- Joins a robot's tool flange to the aluminium deck of a vacuum frame. Origin: the flange's axis.
- Flange: 250 mm across, six M12 threads on a 200 mm circle from (100, 0). Two 12 mm dowels stand out of it at (0, 100) and (0, -100). Their spacing varies a little from robot to robot, and any robot must take any frame.
- Deck: 10 mm thick, with a 230 mm opening in the middle. Two 12 mm dowels at (±170, 0) locate it.
- Twelve M8 screws come up through beams and deck, at x = ±27, ±81 and ±135, y = ±140. They must find their hold in this part.
- Load: 600 kg in any position, with jerks up to twice its weight and a bending moment of 2.2 kN m.
- One a robot, 300 a year.

The flange's screws lie inside a 230 mm opening and the deck's lie well outside it, so a flat disc can join them with no step. It is cut from 15 mm S235 plate and drilled in a jig.

Steel is chosen for the threads. The M8 screws get 15 mm of it, nearly two diameters, which aluminium would wear out if the deck came off often. The moment pulls hardest on the end screws of the two rows: 2,200 × 0.135 / 0.102 = 2.9 kN, where 0.102 m² is the sum of the twelve squared distances. Across the corners it is 2,200 × √((0.135 / 0.102)² + (0.14 / 0.235)²) = 3.2 kN, where 0.235 m² is the same sum for the distances in y. A jerk of twice the weight adds 2 × 600 × 9.81 / 12 = 1.0 kN. An M8 holds these 4.2 kN easily. The disc is 416 mm across, to leave metal round the corner threads.

At (0, 100) a reamed hole fits its dowel. At (0, -100) the dowel stands in a slot 12 wide and 14 long, pointing at the centre. It stops the frame from turning and forgives the spacing. The deck's dowel holes are reamed through both pieces together, so each adapter stays on its own deck. A frame changes robots at the six M12 screws, which are reached through the deck's opening. The centre is open, 60 mm wide.

CAD program (build123d, mm):

```python
"""Adapter."""

import math
from collections import namedtuple
from build123d import *

HERE, FLIP, MIDDLE = Location(), Rot(180, 0, 0), ((0, 0),)
WAYS = {"+X": (1, 0, 0), "-X": (-1, 0, 0), "+Y": (0, 1, 0), "-Y": (0, -1, 0), "+Z": (0, 0, 1), "-Z": (0, 0, -1)}
PITCH = {3: 0.5, 4: 0.7, 5: 0.8, 6: 1, 8: 1.25, 10: 1.5, 12: 1.75, 16: 2, 20: 2.5}
CLEAR = {3: 3.4, 4: 4.5, 5: 5.5, 6: 6.6, 8: 9, 10: 11, 12: 13.5, 16: 17.5, 20: 22}
HEAD = {3: 5.5, 4: 7, 5: 8.5, 6: 10, 8: 13, 10: 16, 12: 18, 16: 24, 20: 30}
Cut = namedtuple("Cut", "kind at d depth spots", defaults=[MIDDLE])
Plate = namedtuple("Plate", "outline t cuts", defaults=[()])


class Bolts(namedtuple("Bolts", "at spots m length grip sunk", defaults=[0])):
    """Screws across the joint face "at", with their heads toward its z. All are class 12.9, with medium thread lock."""

    def on(self, place):
        return self._replace(at=place * self.at)

    def through(self):
        top = self.at * Pos(0, 0, self.grip + self.sunk)
        holes = [Cut("drill", top, CLEAR[self.m], self.grip + self.sunk + 1, self.spots)]
        return holes + [Cut("sink", top, HEAD[self.m] + 2, self.sunk, self.spots)] * bool(self.sunk)

    def tapped(self):
        return [Cut("tap", self.at, self.m, self.length - self.grip + 2 * PITCH[self.m], self.spots)]


def facing(way, x=0, y=0, z=0):
    return Location(Plane((x, y, z), (0, 1, 0) if way[1] == "X" else (1, 0, 0), WAYS[way]))


def polar(r, angle):
    return r * math.cos(math.radians(angle)), r * math.sin(math.radians(angle))


def ring(r, count, start=0):
    return tuple(polar(r, start + 360 * k / count) for k in range(count))


def grid(xs, ys):
    return tuple((x, y) for x in xs for y in ys)


def oblong(x0, x1, y0, y1, r):
    return (x0 + r, y0 + r, r), (x1 - r, y0 + r, r), (x1 - r, y1 - r, r), (x0 + r, y1 - r, r)


LEAD_IN = 0.8
TOOL_BOLTS, TOOL_DOWELS = Bolts(FLIP, ring(100, 6), 12, 35, 15), ring(100, 2, 90)
ADAPTER_T = 15
DECK_T = 10
BEAM = (160, 80)
CROSS_Y = 200
STRAP, STRAP_XS, STRAP_YS = (310, 25, 15), range(-135, 136, 54), (60 - CROSS_Y, CROSS_Y - 60)
DECK_DOWELS = grid((-170, 170), (0,))
ADAPTER_BOLTS = Bolts(facing("-Z", z=-ADAPTER_T), grid(STRAP_XS, STRAP_YS), 8, 120, DECK_T + BEAM[1] + STRAP[2])
ADAPTER_SLOT = Cut("slot", Pos(*TOOL_DOWELS[1], ADAPTER_T) * Rot(0, 0, 90), (14, 12, 6), ADAPTER_T + 0.5)
ADAPTER = Plate(((0, 0, 208),), ADAPTER_T, [Cut("burn", Pos(0, 0, ADAPTER_T), 60, ADAPTER_T), ADAPTER_SLOT, *[
    Cut(kind, Pos(0, 0, ADAPTER_T), d, ADAPTER_T + 3, spots) for kind, d, spots in (("drill", CLEAR[12], TOOL_BOLTS.spots), ("tap", 8, ADAPTER_BOLTS.spots), ("ream", 12, TOOL_DOWELS[:1] + DECK_DOWELS))]])


def belt(outline, inset=0):
    """For each circle of an outline: where the belt meets it, the middle of its arc, where it leaves, and the radius."""
    circles = [(x, y, r - inset) for x, y, r in outline]
    normals = [math.degrees(math.atan2(v - y, u - x) - math.acos((r - s) / math.hypot(u - x, v - y))) for (x, y, r), (u, v, s) in zip(circles, circles[1:] + circles[:1])]
    arcs = []
    for k, (x, y, r) in enumerate(circles):
        before, after = normals[k - 1], normals[k]
        sweep_angle = (after - before) % 360 if r > 0 else -((before - after) % 360)
        arcs.append((*[(x + polar(r, a)[0], y + polar(r, a)[1]) for a in (before, before + sweep_angle / 2, after)], r))
    return arcs


def sketch(outline, inset=0):
    if len(outline) == 1:
        x, y, r = outline[0]
        return Face(Wire.make_circle(r - inset, Plane((x, y, 0))))
    arcs, edges = belt(outline, inset), []
    for (start, middle, end, r), following in zip(arcs, arcs[1:] + arcs[:1]):
        if r:
            edges.append(Edge.make_three_point_arc(start, middle, end))
        edges.append(Edge.make_line(end, following[0]))
    return Face(Wire(edges))


def sharp(points):
    return tuple((x, y, 0) for x, y in points)


def pad(outline, at, height, draft=0, edge=0, inset=0, mode=Mode.ADD):
    """Extrudes an outline from the face "at", with draft and a rounded top edge."""
    with BuildPart(mode=Mode.PRIVATE) as block:
        extrude(sketch(outline, inset), height, dir=(0, 0, 1), taper=draft)
        if edge:
            fillet(block.edges().group_by(Axis.Z)[-1], edge)
    add(at * block.part, mode=mode)


def machine(cuts):
    """Takes holes, threads, seats, slots and keyways out of the piece."""
    tools = []
    for kind, at, d, depth, spots in cuts:
        if kind == "keyway":
            tool = Pos(0, -d[0] / 2, -depth) * Solid.make_box(d[1], d[0], depth)
        elif isinstance(d, tuple):
            length, width, r = d
            tool = Solid.extrude(sketch(((r - length / 2, 0, r), (length / 2 - r, 0, r)) if width == 2 * r else oblong(-length / 2, length / 2, -width / 2, width / 2, r)), (0, 0, -depth))
        else:
            r = d / 2
            wall = [(r + LEAD_IN, 0), (r, -LEAD_IN)] if kind == "seat" else [(r, 0)]
            floor = [(r - PITCH[d] / 2, -depth), (r - PITCH[d] / 2, -depth - 2 * PITCH[d]), (0, -depth - 2 * PITCH[d])] if kind == "tap" else [(0, -depth)]
            tool = Solid.revolve(Plane.XZ * sketch(sharp([(0, 0), *wall, (r, -depth), *floor])), 360, Axis.Z)
        tools += [at * Pos(x, y) * tool for x, y in spots]
    if tools:
        add(tools, mode=Mode.SUBTRACT)


def plate(piece):
    pad(piece.outline, HERE, piece.t)
    machine(piece.cuts)


with BuildPart() as part:
    plate(ADAPTER)

result = part.part
```
